A colon robot's tether must be held at the rear of its two-part body without glue to either half, so that it can be lifted out. Datum: centre of the nose face on the seam; y runs rearward, z up. Sizes in mm.

- Body opening: 9.7 wide, z −1.35 to 3.75, y 57.15 to 60. In front of it the room is 14 wide from y 53, but the coated ends of two motors reach in to x ±6.15, as far back as y 56.75.
- Leads to seal in with poured epoxy: four of 0.9, two of 1.1, one of 1.4, two of 0.4, and a strand of four wires that needs 1.05.
- Pull cord: 0.5, at x 0, z 2.1. Its crimped stop, 1.5 in diameter, bears from the front.
- Load: 20 rearward on the cord, or 20 sideways at the rear end, in newtons.
- Nothing rigid behind y 65.
- Wet. Ten a year.

The anchor is a cup, open to the rear, that the body closes round. Its waist is 9.6 mm wide and lies in the opening. In front of it a flange 11.4 mm wide and 1.2 mm thick bears on both halves. A 20 N pull on some 8 mm² there gives 2.5 MPa.

The flange is also the cup's floor, with 11 holes that the leads and the cord fill closely, so epoxy can be poured in with the cup held upright. The cup is 8.2 x 3.6 mm and 5.9 mm deep. The cord's stop presses on the floor with 20 / 1.5 = 13 MPa.

Sideways, 20 N at the rim bends the 0.7 mm walls at the waist with about 3 MPa, even without the epoxy's help.

PPSU is tough when wet, and epoxy bonds to it, which it hardly does to acetal. For ten a year I mill it from a block.

The model, in OpenSCAD:

```openscad
// Tether anchor. Held cup up at the bench, it takes the leads, which fill its holes, and is poured full. Its front flange bears on both shells.

$fn = 96;
eps = 0.01;

length = 60;
play = 0.05;
gearhead_y = 22.6;
gearhead_l = 15;
motor_l = 15;
encoder_l = 4;
motor_y = gearhead_y + gearhead_l;
encoder_y = motor_y + motor_l;
coat_t = 0.15;
coat_relief = 0.4;
coat_end = encoder_y + encoder_l + coat_t;
hold_end = coat_end + coat_relief;

anchor_w = 11.4;
anchor_h = 5;
anchor_z = 1.2;
anchor_r = 0.8;
anchor_y = 55.9;
anchor_end = 63;

waist_w = 9.6;
waist_y = hold_end - play;
waist_end = length + play;
cup_w = 8.2;
cup_h = 3.6;
cup_r = 0.8;

sensor_hole = [-1.55, 1.3];
sensor_hole_d = 1.05;  // its four wires share one hole of the anchor

lanes = [  // each lead: x and z in the anchor, diameter
    [[-2.5, 2.4], 0.9],   // right motor +
    [[-3.5, 1.2], 1.1],   // right encoder
    [[-2.5, 0], 0.9],     // right motor -
    [[2.5, 2.4], 0.9],    // left motor +
    [[3.5, 1.2], 1.1],    // left encoder
    [[2.5, 0], 0.9],      // left motor -
    [[0.8, 0.15], 1.4],   // camera
    [[1.85, 1.25], 0.4],  // lamp +
    [[-1.3, -0.2], 0.4],  // lamp -
    [[0, 2.1], 0.5],      // pull cord
];
anchor_holes = concat(
    [[sensor_hole, sensor_hole_d]],
    [for (lane = lanes) [lane[0], lane[1] + play]]
);

// Extrudes a cross-section, drawn in x and z, from y = start to y = end.
module along_y(start, end) {
    translate([0, end, 0])
        rotate([90, 0, 0])
            linear_extrude(height = end - start)
                children();
}

module anchor_section(width, high, radius) {
    translate([0, anchor_z])
        offset(r = radius)
            square([width - 2 * radius, high - 2 * radius], center = true);
}

difference() {
    along_y(anchor_y, anchor_end)
        anchor_section(anchor_w, anchor_h, anchor_r);

    // cup
    along_y(waist_y, anchor_end + eps)
        anchor_section(cup_w, cup_h, cup_r);

    // waist
    along_y(waist_y, waist_end)
        difference() {
            square([2 * anchor_w, 2 * anchor_h], center = true);
            square([waist_w, 3 * anchor_h], center = true);
        }

    // holes for the leads
    along_y(anchor_y - eps, waist_y + eps)
        for (hole = anchor_holes)
            translate(hole[0])
                circle(d = hole[1]);
}
```
